Eight posts join the two decks of a small camera quadcopter and carry its battery deck.

1. Deck faces are 35 mm apart, and the posts set that distance.
2. An M3 screw enters each end on the axis. The longest reaches 6 mm into the post.
3. Two of the posts also pass through 5.1 mm bores in a plastic fitting, over their full height.
4. A hard landing puts 177 N on the battery deck in any direction, shared by the eight: 22 N each.
5. Mass counts, since the aircraft must lift it.
6. Used outdoors in dry weather.
7. 40,000 a year.

The 5.1 mm bores settle the diameter: 5 mm bar, used at its bright-drawn size. At 40,000 a year, a plain round post that needs only facing, drilling and tapping suits bar turning.

Sideways load is the worst case. With both ends held, 22 N x 17.5 mm = 385 N mm. The tapped end, 5 mm outside and 3 mm inside, has a section modulus of 10.7 mm³, so the stress is 36 MPa. Aluminium 6061-T6 yields at about 240 MPa. Each post weighs 1.5 g; steel would be nearly three times that.

The M3 thread is 8 mm deep, 2 mm more than the longest screw needs, and the drill goes to 10 mm to give the tap room. Solid metal remains between the two holes. The ends have 0.2 mm chamfers, and the post is anodised black.

The part in build123d (millimetres):

```python
"""Standoff."""

from build123d import *

STANDOFF_D, STANDOFF_H, STANDOFF_THREAD = 5, 35, 8
M3_TAP = 2.5
ON_FLOOR = (Align.CENTER, Align.CENTER, Align.MIN)
FLIP = Rot(180, 0, 0)


def profile(corners, radius=0):
    """A closed outline; each corner has its own radius, or the common one."""
    with BuildSketch() as sketch:
        Polygon(*[c[:2] for c in corners], align=None)
        for x, y, *own in corners:
            if size := own[0] if own else radius:
                fillet(sketch.vertices().sort_by_distance((x, y, 0))[0], size)
    face = sketch.face()
    return face if face.normal_at().Z > 0 else -face


def turned(points):
    """A solid of revolution about z, from its half section (radius, height)."""
    with BuildPart() as part:
        revolve(Plane.XZ * profile(points), Axis.Z)
    return part.part


def tapped_hole(thread, drilled):
    """A blind M3 hole, entering at z = 0 toward +z."""
    return turned([(0, 0), (1.5, 0), (1.5, thread), (M3_TAP / 2, thread), (M3_TAP / 2, drilled), (0, drilled + 0.3 * M3_TAP)])


r, h, drilled = STANDOFF_D / 2, STANDOFF_H, STANDOFF_THREAD + 2
with BuildPart() as post:
    Cylinder(r, h, align=ON_FLOOR)
    chamfer(post.edges().filter_by(GeomType.CIRCLE), 0.2)
    for end in (Pos(0, 0, 0), Pos(0, 0, h) * FLIP):
        add(end * tapped_hole(STANDOFF_THREAD, drilled), mode=Mode.SUBTRACT)

result = post.part
```
